All positions run rearward from the mounting face, on the shaft axis; angles run anticlockwise from the right, seen from behind.

- Closes the front of a servo motor, carries its locating bearing and brake, and bolts it to the machine.
- Machine: IEC FF215, spigot 180 j6 x 4, four M12 bolts on 215; their heads sit behind the corners.
- Housing: end face at 22, bore 168, sealed by a 2 mm O-ring. An 8 mm dowel on a 194 circle, at 35°, takes 300 N m.
- Four M6 rods arrive on the 194 circle, at 55° and every 90°, 12.6 kN each when hot.
- Bearing 40 x 90 x 23 from 13, loaded with 3 kN; its outer ring must stand 0.2 proud. Seal 40 x 55 x 7 from 3.5.
- Brake magnet: 150 across, six M5 x 40 screws on 120 from the front, the first at 0°, each with a bonded seal 9 across and 1 thick under its head; 6 mm dowel at 68.5 radius, 0°; 80 N m.
- A pinion seats on the shaft's shoulder at 0 and must not rub.
- IP54; 3,000 a year.

Bearing, brake and machine spigot all hang on this piece, so it has thick bosses and accurate seats. Gravity die casting in A356 suits that: the metal is sound where it is turned, and a permanent mould pays at 3,000 a year.

The flange is 214 square with its corners cut to a 250 circle. It is 22 thick, which gives the M6 rods a long thread in aluminium. The corners drop to 11, to make room for the bolt heads. The bolt holes are 14.5, as FF215 has them: in a 13 hole, an M12 bolt would get 0.5 of play each way instead of 1.25, and might miss the thread in a standard machine. 20 mm washers go under the heads.

On the inner side, housing spigot, brake recess, bearing seat and seal seat are turned in one chucking, so they share an axis. The bearing seat is 22.8 deep, so the 23 mm ring stands 0.2 proud and the magnet clamps it. Six pockets lighten the back. The 15 mm ribs between them lie on the brake's screws.

In front, the hub is turned 1.5 below the mounting face, clear of a pinion up to 90 mm across at its back. Counterbores of 10 x 6.2 sink the brake's screw heads and their seals.

The model, in CadQuery:

```python
"""Front shield."""

from math import asin, cos, degrees, radians, sin, tan
import cadquery as cq

FRAME = 214  # across the flange's flats
STOCK = 1.5  # on the machined faces
DRAFT = 1.5
CAST_R = 3
CHAMFER = 0.5
SPIGOT_PLAY = 0.02  # H7/j6, of the housing spigot, which is turned in one chucking with the bearing seat
CLEARANCE = {3: 3.4, 4: 4.5, 5: 5.5, 6: 6.6}
HOUSING_X = 22
FRONT_BORE = 168
ROD_D, ROD_CIRCLE, ROD_ANGLE, ROD_WAY = 6, 194, 55, 7.5
DOWEL = (8, 24)
FLANGE_D, FLANGE_T, FLANGE_RELIEF_AT, FLANGE_RELIEF_W, FLANGE_RELIEF_R = 250, 11, 63, 60, 10
BOLT_CIRCLE, BOLT_HOLE = 215, 14.5  # FF215, for M12 with 20 mm washers
SPIGOT_D, SPIGOT_BORE, SPIGOT_H = 180, 168, 4  # 180 j6
HUB_D, HUB_GROOVE_D, HUB_GROOVE_DEPTH, HUB_BORE = 70, 92, 5, 41
HUB_RECESS = 1.5  # behind the shaft's shoulder, so that a pinion runs clear
DISH_IN, DISH_OUT, DISH_DEPTH, DISH_WEB, DISH_DRAFT = 68, 82, 6, 22, 15
BRAKE_CIRCLE, BRAKE_SCREW, BRAKE_CBORE = 120, (5, 40), (10, 6.2)
FRONT_POCKET_IN, FRONT_POCKET_OUT, FRONT_WEB, FRONT_RIB = 53, 71, 12, 15
SEAL, SEAL_X = (40, 55, 7), 3.5  # DIN 3760
FRONT_BEARING, FRONT_BEARING_X = (40, 90, 23), 13  # 6308, C = 45 kN: 23000 h at 2490 rpm with 2500 N on the shaft end
FRONT_RELIEF_D, FRONT_RELIEF = 78, 1.5  # the shoulder touches the outer ring only
RING_NIP = 0.2  # the outer ring stands so far out of its seat, and the brake's magnet clamps it
GROOVE_DEPTH = 1.5
GROOVE_W = 2.7
GROOVE_FROM_FACE = 3
BRAKE_X = FRONT_BEARING_X + FRONT_BEARING[2]
BRAKE_D = 150
BRAKE_PILOT = 6
BRAKE_DOWEL = (6, 16)
BRAKE_DOWEL_AT = (68.5, 0)
BRAKE_DOWEL_IN = 11
FRONT_SEAT_X, FRONT_END_X = BRAKE_X - RING_NIP, BRAKE_X + BRAKE_PILOT


def polar(r, angle):
    return r * cos(radians(angle)), r * sin(radians(angle))


def circle_of(d, count, start=0):
    return [polar(d / 2, start + 360 * k / count) for k in range(count)]


def grid_of(length, width):
    return [(i * length / 2, j * width / 2) for i, j in ((-1, -1), (1, -1), (1, 1), (-1, 1))]


def lean(height, angle=DRAFT):
    return height * tan(radians(angle))


ROD_PLACES = circle_of(ROD_CIRCLE, 4, ROD_ANGLE)
DOWEL_AT = polar(ROD_CIRCLE / 2, 90 - ROD_ANGLE)
FRONT_SPIGOT_D = FRONT_BORE - SPIGOT_PLAY
FRONT_GROOVE_X = HOUSING_X + GROOVE_FROM_FACE
BRAKE_PLACES = circle_of(BRAKE_CIRCLE, 6)
BOLT_PLACES = circle_of(BOLT_CIRCLE, 4, 45)
SWING = FLANGE_D / 2 + 5


def sector(inner, outer, count, web, corner):
    """The outline, with round corners, of one of the pockets into which webs part a ring, centred on +X."""
    half = 180 / count
    r_in, r_out = inner + corner, outer - corner  # of the corners' centres
    a_in, a_out = [half - degrees(asin((web / 2 + corner) / r)) for r in (r_in, r_out)]
    dx, dy = polar(corner, half + 90)  # from a corner's centre to the web
    (x_in, y_in), (x_out, y_out) = polar(r_in, a_in), polar(r_out, a_out)
    return (
        cq.Workplane("XY")
        .moveTo(*polar(inner, a_in))
        .threePointArc((inner, 0), polar(inner, -a_in))
        .tangentArcPoint((x_in + dx, -y_in - dy), relative=False)
        .lineTo(x_out + dx, -y_out - dy)
        .tangentArcPoint(polar(outer, -a_out), relative=False)
        .threePointArc((outer, 0), polar(outer, a_out))
        .tangentArcPoint((x_out + dx, y_out + dy), relative=False)
        .lineTo(x_in + dx, y_in + dy)
        .tangentArcPoint(polar(inner, a_in), relative=False)
        .wire()
        .val()
    )


def sector_pocket(inner, outer, count, web, corner, depth, taper, radius):
    """A drafted sector with a round-edged floor, which runs up from the XY plane."""
    d = lean(depth, taper)
    mouth = sector(inner, outer, count, web, corner)
    floor = sector(inner + d, outer - d, count, web + 2 * d, corner - d).translate(cq.Vector(0, 0, depth))
    return cq.Workplane(obj=cq.Solid.makeLoft([mouth, floor], True)).faces(">Z").edges().fillet(radius)


def pocket(sketch, depth, taper, radius):
    """A drafted pocket with a round-edged floor, which runs up from the XY plane."""
    return cq.Workplane("XY").placeSketch(sketch).extrude(depth, taper=taper).faces(">Z").edges().fillet(radius)


def front_shield_profile():
    """The turned outline: housing spigot, bores, hub face and flange spigot."""
    c, pilot, bearing, seal, brake = CHAMFER, FRONT_SPIGOT_D / 2, FRONT_BEARING[1] / 2, SEAL[1] / 2, (BRAKE_D + 0.05) / 2
    relief, groove = FRONT_BEARING_X - FRONT_RELIEF, (HUB_D + HUB_GROOVE_D) / 4
    return [
        (SWING, HOUSING_X), (pilot, HOUSING_X), (pilot, FRONT_END_X - 2), (pilot - 1, FRONT_END_X),
        (brake + 1, FRONT_END_X), (brake, FRONT_END_X - 1), (brake, FRONT_SEAT_X),
        (bearing + c, FRONT_SEAT_X), (bearing, FRONT_SEAT_X - 1), (bearing, FRONT_BEARING_X),
        (FRONT_RELIEF_D / 2, FRONT_BEARING_X), (FRONT_RELIEF_D / 2, relief),
        (seal + c, relief), (seal, relief - 1), (seal, SEAL_X),
        (HUB_BORE / 2, SEAL_X), (HUB_BORE / 2, HUB_RECESS), (groove, HUB_RECESS), (groove, 0),
        (SPIGOT_BORE / 2, 0), (SPIGOT_BORE / 2, c - SPIGOT_H), (SPIGOT_BORE / 2 + c, -SPIGOT_H),
        (SPIGOT_D / 2 - 1, -SPIGOT_H), (SPIGOT_D / 2, 1 - SPIGOT_H), (SPIGOT_D / 2, 0), (SWING, 0),
    ]


s = STOCK
seat = FRONT_SEAT_X + s
slope = lean(s, DISH_DRAFT)
floor = lean(HUB_GROOVE_DEPTH, DISH_DRAFT)

# drafted flange and spigot, turned to the outline
width = FRAME + 2 * lean(s)
flange = cq.Sketch().rect(width, width).circle(FLANGE_D / 2, mode="i")
spigot = cq.Workplane("XY", origin=(0, 0, -SPIGOT_H - s)).circle(SPIGOT_D / 2 + s).extrude(SPIGOT_H + s)
turned = cq.Workplane("XZ").polyline(front_shield_profile()).close().revolve(360, (0, 0), (0, 1))
body = (
    cq.Workplane("XY", origin=(0, 0, -s))
    .placeSketch(flange)
    .extrude(FRONT_END_X + 2 * s, taper=DRAFT)
    .union(spigot)
    .intersect(turned)
)

# reliefs at the flange's corners
corner = cq.Sketch().rect(FLANGE_RELIEF_W, FLANGE_RELIEF_W).vertices().fillet(FLANGE_RELIEF_R)
relief = pocket(corner, HOUSING_X + s - FLANGE_T, DRAFT, 2).rotate((0, 0, 0), (1, 0, 0), 180)
for x, y in grid_of(2 * FLANGE_RELIEF_AT + FLANGE_RELIEF_W, 2 * FLANGE_RELIEF_AT + FLANGE_RELIEF_W):
    body = body.cut(relief.translate((x, y, HOUSING_X + s)))

# groove round the hub
hub_groove = (
    cq.Sketch()
    .polygon([
        (HUB_D / 2 - slope, -s),
        (HUB_D / 2 + floor, HUB_GROOVE_DEPTH),
        (HUB_GROOVE_D / 2 - floor, HUB_GROOVE_DEPTH),
        (HUB_GROOVE_D / 2 + slope, -s),
        (HUB_D / 2 - slope, -s),
    ])
    .vertices(">Y")
    .fillet(CAST_R)
)
body = body.cut(cq.Workplane("XZ").placeSketch(hub_groove).revolve(360, (0, 0), (0, 1)))

# dishes in the flange face
dish = sector_pocket(
    DISH_IN - slope, DISH_OUT + slope, 4, DISH_WEB, 4.5, DISH_DEPTH + s, DISH_DRAFT, 2
).translate((0, 0, -s))
for k in range(4):
    body = body.cut(dish.rotate((0, 0, 0), (0, 0, 1), 90 * k))

# pockets between the ribs on the inner side
room = (
    sector_pocket(FRONT_POCKET_IN, FRONT_POCKET_OUT, 6, FRONT_RIB, 6, seat - FRONT_WEB, 2 * DRAFT, CAST_R)
    .rotate((0, 0, 0), (1, 0, 0), 180)
    .translate((0, 0, seat))
)
for k in range(6):
    body = body.cut(room.rotate((0, 0, 0), (0, 0, 1), 30 + 60 * k))

# groove in the housing spigot
body = body.cut(
    cq.Workplane("XY", origin=(0, 0, FRONT_GROOVE_X))
    .circle(FRONT_BORE / 2)
    .circle(FRONT_BORE / 2 - GROOVE_DEPTH)
    .extrude(GROOVE_W)
)

# holes
housing_face = cq.Workplane("XY", origin=(0, 0, HOUSING_X))
seat_face = cq.Workplane("XY", origin=(0, 0, FRONT_SEAT_X))
flange_face = cq.Workplane(cq.Plane(origin=(0, 0, 0), xDir=(1, 0, 0), normal=(0, 0, -1)))
body = body.copyWorkplane(housing_face).pushPoints(BOLT_PLACES).hole(BOLT_HOLE)
body = body.copyWorkplane(housing_face).pushPoints(ROD_PLACES).cskHole(ROD_D, ROD_WAY, 90)
body = body.copyWorkplane(flange_face).pushPoints(BRAKE_PLACES).cboreHole(CLEARANCE[BRAKE_SCREW[0]], *BRAKE_CBORE)
body = body.copyWorkplane(housing_face).pushPoints([DOWEL_AT]).hole(DOWEL[0], DOWEL[1] / 2)
body = body.copyWorkplane(seat_face).pushPoints([BRAKE_DOWEL_AT]).hole(BRAKE_DOWEL[0], BRAKE_DOWEL_IN)

result = body
```
